At the top of each leg of a small walking robot, a level piece joins the hip servo's horn to the leg's two upright plates, 6,000 pieces a year. With the hip axis as datum, the four-arm horn lies underneath, its 7 mm hub reaching 3 mm up and its long arms pointing fore and aft, with pilot holes for 1.2 x 5 mm tapping screws every 2 mm from 5 to 15 mm; the upright plates, 20 mm wide and 2.7 to 3.3 mm thick, have their middles 22 mm before and behind the axis, each with a 4.5 mm tab at both upper corners and a trapped M3 nut midway for a screw from above. The servo stalls at 0.18 N m, standing on one leg pushes the horn down with 3 N and adds a sideways moment of about 0.1 N m, and the deck 8 mm above the horn's arms has screw heads 1.65 mm high on its underside. The servo's gear tower reaches 8.7 mm from the axis and ends 0.5 mm above the hub.

I make it a strip of 3 mm acrylic, 20 x 53 mm, cut by laser. The hub passes a 7.25 mm hole, and 5 mm remain to the deck, but only 0.5 mm to the gear tower, or 0.2 mm with the thickest sheet. Low M3 heads of 1.65 mm then clear those on the deck by 1.7 mm.

Four tapping screws hold the horn, at 11 and 15 mm on each long arm, where their 2.3 mm heads lie outside the gear tower. At stall the outer ones carry 180 x 15 / (2 x (11² + 15²)) = 3.9 N each. The weight pushes the horn away from the plate, and the sideways moment levers it over the end of a short arm, 8.9 mm out, so the screws also hold 3 + 0.1 / 0.0089 = 14 N between them.

The uprights' tabs sit at their corners, so open notches in the long edges take them, 3.4 mm wide for the thickest sheet and 4.6 mm deep. A 3.2 mm screw hole lies between each pair. The ends run 2.8 mm past the notches, to keep the tabs captive fore and aft.

The model, in build123d:

```python
"""Leg top."""

from build123d import *

T, SHEET_TOL = 3, 0.3                   # extruded acrylic sheet, 2.7 to 3.3 by ISO 7823-2
PLAY = 0.25                             # of a tab along its slot
SLOT_T = T + SHEET_TOL + 0.1            # takes the thickest sheet
M3_HOLE = 3.2
M12_HOLE = 1.3
REACH = 8                               # from a servo's ears to the plate that its horn drives
HUB_HOLE = 7.25
HORN_HOLES = [5, 7, 9, 11, 13, 15, 17]
HIP_SCREWS = [(0, j * HORN_HOLES[k]) for j in (1, -1) for k in (3, 5)]      # two in each long arm
UPRIGHT_Y = 14                          # middle of the foot's front plate, which holds the ankle servo, before the hip axis
LEG_W = 20
LEG_TOP_L = 53
LEG_TAB = 4.5
LEG_Y = UPRIGHT_Y + REACH               # middle of each leg plate

with BuildPart() as part:
    with BuildSketch():
        RectangleRounded(LEG_W, LEG_TOP_L, 0.5)
        with GridLocations(LEG_W, 2 * LEG_Y, 2, 2):
            Rectangle(2 * LEG_TAB + PLAY, SLOT_T, mode=Mode.SUBTRACT)
    extrude(amount=T / 2, both=True)
    Hole(HUB_HOLE / 2)
    with GridLocations(0, 2 * LEG_Y, 1, 2):
        Hole(M3_HOLE / 2)
    with Locations(*HIP_SCREWS):
        Hole(M12_HOLE / 2)

result = part.part
```
